- Closes the upper side of a clean cabinet and must lie flush with its frame.
- Opening: 560 wide, 910 high, between two posts 90 deep and two beams 45 deep. Datum: its lower front corner, on the frame's outer face.
- Six seats with M5 threads lie 2 behind the outer face, at 13 and 547 across and 90, 455 and 820 up. Each seat is a block that stands 22 out from its post and is 20 high.
- Loads: 5 Pa from inside, and a person leaning on it.
- It comes off for service, and is wiped with alcohol.
- Annual need: 80.

The seats lie 2 behind the frame's face, so 2 mm sheet comes out flush. I laser-cut it from DC01, fold it and powder-coat it. At 8 kg one person can lift it off.

It measures 559 x 909, which leaves 0.5 all round. The coat takes about 0.07 of that on each edge, and the panel still drops in without scraping the posts.

The upright edges are held by three screws each, 365 apart. The top and bottom edges have none between the corners, 534 apart, so they would bow under a hand. They are folded in by 14, which stiffens them and turns the cut edge away. The upright edges stay flat, because a flange there would run into the six blocks.

The holes are 5.5 for M5 button screws. That takes up the scatter of the blocks' places, and the low heads are easy to wipe.

The part in CadQuery (millimetres):

```python
"""Upper side panel, placed in the cabinet: x runs inward, y from front to back, z up from the floor.

The opening's lower front corner, on the frame's outer face, lies at (-550, 45, 660).
"""

import cadquery as cq

CLEARANCE_D = 5.5
WIDTH = 1100
DEPTH = 650
CELL = 45
SIDE_X = WIDTH / 2
SIDE_SPAN = (CELL, DEPTH - CELL)
FRAME_Z = (60, 1660)
MID_BEAM_Z = (570, 660)
TOP_BEAM_Z = (FRAME_Z[1] - 2 * CELL, FRAME_Z[1])
PANEL_T = 2
PANEL_GAP = 0.5
PANEL_FLANGE = 14
UPPER_PANEL_Z = (MID_BEAM_Z[1], TOP_BEAM_Z[0])
UPPER_BLOCK_Z = (750, 1115, 1480)
PANEL_SCREW_EDGE = 13
PANEL_SCREW_Y = (SIDE_SPAN[0] + PANEL_SCREW_EDGE, SIDE_SPAN[1] - PANEL_SCREW_EDGE)

length = SIDE_SPAN[1] - SIDE_SPAN[0] - 2 * PANEL_GAP
height = UPPER_PANEL_Z[1] - UPPER_PANEL_Z[0] - 2 * PANEL_GAP
corner = (-SIDE_X, SIDE_SPAN[0] + PANEL_GAP, UPPER_PANEL_Z[0] + PANEL_GAP)

# Folded sheet: the inside radius is the thickness
inside = (
    cq.Workplane("XY", origin=corner)
    .box(PANEL_FLANGE - PANEL_T, length, height - 2 * PANEL_T, centered=False)
    .edges("|Y and <X")
    .fillet(PANEL_T)
    .translate((PANEL_T, 0, PANEL_T))
)
panel = (
    cq.Workplane("XY", origin=corner)
    .box(PANEL_FLANGE, length, height, centered=False)
    .edges("|Y and <X")
    .fillet(2 * PANEL_T)
    .cut(inside)
)

# Clearance holes for the screws
holes = (
    cq.Workplane("YZ", origin=(-SIDE_X, 0, 0))
    .pushPoints([(y, z) for y in PANEL_SCREW_Y for z in UPPER_BLOCK_Z])
    .circle(CLEARANCE_D / 2)
    .extrude(PANEL_T)
)

result = panel.cut(holes)
```
